Two plates, 21.8 mm apart, guard a quadcopter's camera and need a tie near their noses to stop them folding together or spreading in a crash. The same tie is the stop for the camera's level position: a lens of 14 mm diameter, tilting about an axis parallel to the tie, comes down to rest on it. An M3 screw through each plate reaches 5.7 mm into the tie; its height under the lens can be set to suit its thickness, and the yearly number is 2,000.

The tie is a plain bar, turned from 6061 aluminium and 21.8 mm long, so that its square ends set the distance between the plates.

It is round because the lens then meets the same height however the bar happens to be turned when its screws are tightened. A hexagon would have to be lined up. The diameter is 5 mm: that leaves 1 mm of wall round the M3 threads and takes little room under the lens. Its axis therefore lies 2.5 mm below the lens's underside.

A 2.5 mm hole goes right through, tapped 8 mm deep from each end. The screws reach 5.7 mm, so they pull the plates tight before they run out of thread. The outer edges have 0.3 mm chamfers.

CAD program (build123d, mm):

```python
"""Crossbar."""

import math
from build123d import *

POST_THREAD = 8
CAGE_IN = 10.9
CROSSBAR_D = 5
MIN = (Align.CENTER, Align.CENTER, Align.MIN)


def outline(corners, radius=0.0, plane=Plane.XY):
    """A face through corners (a, b) or (a, b, radius), facing along the plane's normal."""
    if sum(p[0] * q[1] - q[0] * p[1] for p, q in zip(corners, corners[1:] + corners[:1])) < 0:
        corners = corners[::-1]
    turns = []
    for before, here, after in zip(corners[-1:] + corners[:-1], corners, corners[1:] + corners[:1]):
        p, r = Vector(*here[:2]), here[2] if len(here) > 2 else radius
        a, b = (Vector(*before[:2]) - p).normalized(), (Vector(*after[:2]) - p).normalized()
        half = math.acos(max(-1, min(1, a.dot(b)))) / 2
        back = r / math.tan(half)
        turns.append((p + a * back, p + (a + b).normalized() * (r / math.sin(half) - r), p + b * back) if back > 1e-4 else (p, None, p))
    edges = []
    for (start, middle, end), (following, _, _) in zip(turns, turns[1:] + turns[:1]):
        if middle is not None:
            edges.append(Edge.make_three_point_arc(start, middle, end))
        if (following - end).length > 1e-6:
            edges.append(Edge.make_line(end, following))
    return plane.from_local_coords(Face(Wire(edges)))


def turned(profile):
    """A solid of revolution about Z from (radius, z) corners."""
    return Solid.revolve(outline(profile, plane=Plane.XZ), 360, Axis.Z)


def post_bore(length):
    """Drilled through, and tapped M3 at both ends."""
    return turned([(0, 0), (1.5, 0), (1.5, POST_THREAD), (1.25, POST_THREAD), (1.25, length - POST_THREAD), (1.5, length - POST_THREAD), (1.5, length), (0, length)])


with BuildPart() as bar:
    Cylinder(CROSSBAR_D / 2, 2 * CAGE_IN, align=MIN)
    chamfer(bar.edges().filter_by(GeomType.CIRCLE), 0.3)
    add(post_bore(2 * CAGE_IN), mode=Mode.SUBTRACT)

result = bar.part
```
